Two cheeks, one on each side, hang a lifting boom on its pivot. That makes 400 a year.

Take the pivot's centre as the datum, with the boom level, x forward and z up. The boom is a steel tube 120 mm wide, with its underside at z = 115, its top at z = 275 and corners of 12 mm radius. Its rear end is cut on a slant, from x = −140 at the underside to x = −40 at the top. The pivot pin is 40 mm and turns in a column boss 119 mm wide that stands between the cheeks. A telescope cylinder under the boom pulls and pushes on a 30 mm pin at (130, 45). A pipe clamp needs an M6 screw at (135, 208).

At relief pressure each cheek takes up to 28 kN at the pivot and 18 kN at the cylinder pin. The edges are within reach of hands.

The cheek carries two pins below the tube and passes their forces into the tube's side. A flat plate does that, laser-cut from 10 mm S355 and welded on.

Pin pressure settles the thickness: 28 kN on 40 x 10 mm is 70 MPa, and 18 kN on 30 x 10 mm is 60 MPa. About 22 mm of plate remain in front of the cylinder pin's hole.

The plate laps the tube's side from the underside up to z = 257. That is 18 mm below the top, so the upper weld lies on flat wall, 6 mm clear of the corner radius. The lap is 142 mm high, which gives the weld a long outline against twisting of the boom. Below, the outline swells to a 108 mm radius, centred close to the pivot.

Both pin holes are reamed in line with the other cheek after welding, because the heat would shift them. The clamp's hole is tapped M6, and the cut edges are broken 0.3 mm.

CAD program (build123d, mm):

```python
"""Boom cheek."""

import math
from build123d import *

def polar(radius, degrees, centre=(0, 0)):
    return centre[0] + radius * math.cos(math.radians(degrees)), centre[1] + radius * math.sin(math.radians(degrees))


def bearing_of(a, b):
    return math.degrees(math.atan2(b[1] - a[1], b[0] - a[0]))


PIVOT_PIN = 40
OUTER = (120, 160)
BOOM_CORNER = 12
BOOM_Z = 195
OUTER_X = (-90, 1150)
BOOM_UNDER, BOOM_TOP = BOOM_Z - OUTER[1] / 2, BOOM_Z + OUTER[1] / 2
CHEEK_T, PIN_D = 10, 30
TELE_BASE = (130, 45)
PAD_L = 58
PAD_X = OUTER_X[1] + 1 + PAD_L / 2
PIPE_Z = 208
PIPE_CLAMPS = (135, PAD_X)


def contour(*nodes):
    """The face inside a string drawn anticlockwise round corners (x, y) and discs (x, y, r); a negative r is a hollow."""
    nodes = [(n[:2], n[2] if len(n) > 2 else 0) for n in nodes]
    runs = [bearing_of(a, b) - math.degrees(math.acos((ra - rb) / math.dist(a, b))) for (a, ra), (b, rb) in zip(nodes, nodes[1:] + nodes[:1])]
    edges = []
    for k, (centre, r) in enumerate(nodes):
        come, go, (after, r_after) = runs[k - 1], runs[k], nodes[(k + 1) % len(nodes)]
        if r:
            sweep = (go - come) % 360 if r > 0 else -((come - go) % 360)
            edges.append(Edge.make_three_point_arc(*(polar(r, come + f * sweep, centre) for f in (0, 0.5, 1))))
        edges.append(Edge.make_line(polar(r, go, centre), polar(r_after, go, after)))
    return Face(Wire(edges))


top = BOOM_TOP - BOOM_CORNER - 6
with BuildPart() as cheek:
    with BuildSketch(Plane.XZ):
        add(contour((-10, -10, 108), (145, 0, 20), (169, BOOM_UNDER), (160, top), (-44, top), (-143, 184), (-142, 140)))
        Circle(PIVOT_PIN / 2, mode=Mode.SUBTRACT)
        with Locations(TELE_BASE):
            Circle(PIN_D / 2, mode=Mode.SUBTRACT)
        with Locations((PIPE_CLAMPS[0], PIPE_Z)):
            Circle(6 / 2, mode=Mode.SUBTRACT)
    extrude(amount=CHEEK_T / 2, both=True)

result = cheek.part
```
